This is the lower flange of a loader's hollow boom, 403 mm deep, which bends with 13 kN m at its root. From the swing axis as datum, a 114 mm hub passes through it, and the boom's two side walls stand on it with their outer faces 100 mm from the axis, spreading by 1.9 degrees each toward the tip; 1470 mm out it butts against a thick tip plate, where the walls are 298 mm apart outside. Behind the hub a rolled cover of 100 mm inside radius closes the boom's root, and 120 are needed a year.

As a flange the plate carries 13 kN m / 0.398 m = 33 kN of compression. In 5 mm S235, 200 mm wide ahead of the hub, that is 33 MPa. Even if all of it passed the hub hole, where 86 mm of width is left, it would be 76 MPa. A thicker plate would mostly add weight to an arm that has to be lifted and swung.

The plate is laser cut in one piece, 1570 mm long. Its edges run flush with the side walls' outer faces, so each corner takes an outside seam weld. The root end is a 100 mm radius about the swing axis, which backs the rolled cover. The hub hole is 114.2 mm, so the hub drops in with 0.1 mm all round and is located before welding.

CAD program (build123d, mm):

```python
"""Boom bottom. The origin lies on the head axis, at the boom's tip, and x runs toward the root; the swing axis is at x = 1800."""

from math import acos, atan2, cos, hypot, radians, sin, tan
from build123d import *

REACH = 1800  # swing axis to head axis
BOOM_T = 5
ROOT_R = 100
TAPER = 1.9
TIP_X = (-197, 330)
HUB_D = 114


def half_width(x):
    """Half the boom's outside width at x."""
    return ROOT_R / cos(radians(TAPER)) + (REACH - x) * tan(radians(TAPER))


def circles(points, d):
    with Locations(*points):
        Circle(d / 2, mode=Mode.SUBTRACT)


def touch(point, centre, radius, side):
    """Where a line from point touches a circle."""
    dx, dy = point[0] - centre[0], point[1] - centre[1]
    turn = atan2(dy, dx) + side * acos(radius / hypot(dx, dy))
    return centre[0] + radius * cos(turn), centre[1] + radius * sin(turn)


def nosed(corners, centre, radius):
    """An outline that runs anticlockwise through corners and closes round a circle."""
    first, last = touch(corners[-1], centre, radius, 1), touch(corners[0], centre, radius, -1)
    away = Vector(centre) * 2 - Vector(corners[0]) - Vector(corners[-1])
    with BuildSketch() as shape:
        with BuildLine():
            Polyline(last, *corners, first)
            ThreePointArc(first, Vector(centre) + away.normalized() * radius, last)
        make_face()
    add(shape.sketch)


def boom_plan(x):
    nosed([(x, half_width(x)), (x, -half_width(x))], (REACH, 0), ROOT_R)
    circles([(REACH, 0)], HUB_D + 0.2)


with BuildPart() as piece:
    with BuildSketch():
        boom_plan(TIP_X[1])
    extrude(amount=BOOM_T)

result = piece.part
```
